This part closes the front of a drone's centre frame, between two plates 76 mm apart, against spray and dust. The aircraft's nose, about 1.5 kg with its camera, bears on its outer face. We need 60 a year.

Datum: middle of the wall, x across, z up.
- Corner blocks behind it, with M3 threads at x = ±128, z = -29, 0 and 29. Their faces end at x = ±135.3.
- The nose's four M4 screws pass through at x = ±61, z = ±20, into solid posts that stand against the inner face.
- Four 4 mm leads pass at x = -24, z = 6, in a rubber grommet for a 25 mm hole.
- It must come off for service without disturbing the plates.

The posts carry the nose, so the wall is only clamped between nose and posts and can be thin: 1.5 mm of 5052-H32, which stands the weather well. It is flat, so laser cutting finishes it, and anodising follows.

The sheet is 269 × 75.4 mm. The height leaves 0.3 mm to each plate, so the wall slides out with both plates in place. The width stops 0.8 mm short of the blocks' edges.

Six 3.4 mm holes take the M3 screws and four 4.5 mm holes the nose's screws. The clearance lets the nose's screws find their posts while the wall hangs on its own. The corners are rounded 1.5 mm. The narrow gaps at the plates are not sealed, so the spray test has to include them.

The part in CadQuery (millimetres):

```python
"""Front wall, drawn flat: y here is the brief's z (up), and z points outward from the inner face at z = 0."""

import cadquery as cq

GAP = 76  # between the plates
WALL_T = 1.5
WALL_SCREW_X, WALL_SCREW_Z = 128, (-29, 0, 29)
NOSE_W = 108
NOSE_EAR = 13
NOSE_SCREW_Z = (-20, 20)
NOSE_WAY = 25
CLEAR = {3: 3.4, 4: 4.5, 5: 5.5, 6: 6.6}
NOSE_SCREW_X = (NOSE_W + NOSE_EAR + 1) / 2

NOSE_HOLES = [(s * NOSE_SCREW_X, z) for s in (-1, 1) for z in NOSE_SCREW_Z]
NOSE_CABLES = (-24, 6)


def make_wall(*openings):
    wall = (
        cq.Workplane("XY")
        .rect(2 * WALL_SCREW_X + 13, GAP - 0.6)
        .extrude(WALL_T)
        .edges("|Z")
        .fillet(1.5)
    )
    screws = [(s * WALL_SCREW_X, z) for s in (-1, 1) for z in WALL_SCREW_Z]
    for places, d in ((screws, CLEAR[3]), *openings):
        holes = cq.Workplane("XY").pushPoints(places).circle(d / 2).extrude(WALL_T)
        wall = wall.cut(holes)
    return wall


result = make_wall((NOSE_HOLES, CLEAR[4]), ([NOSE_CABLES], NOSE_WAY))
```
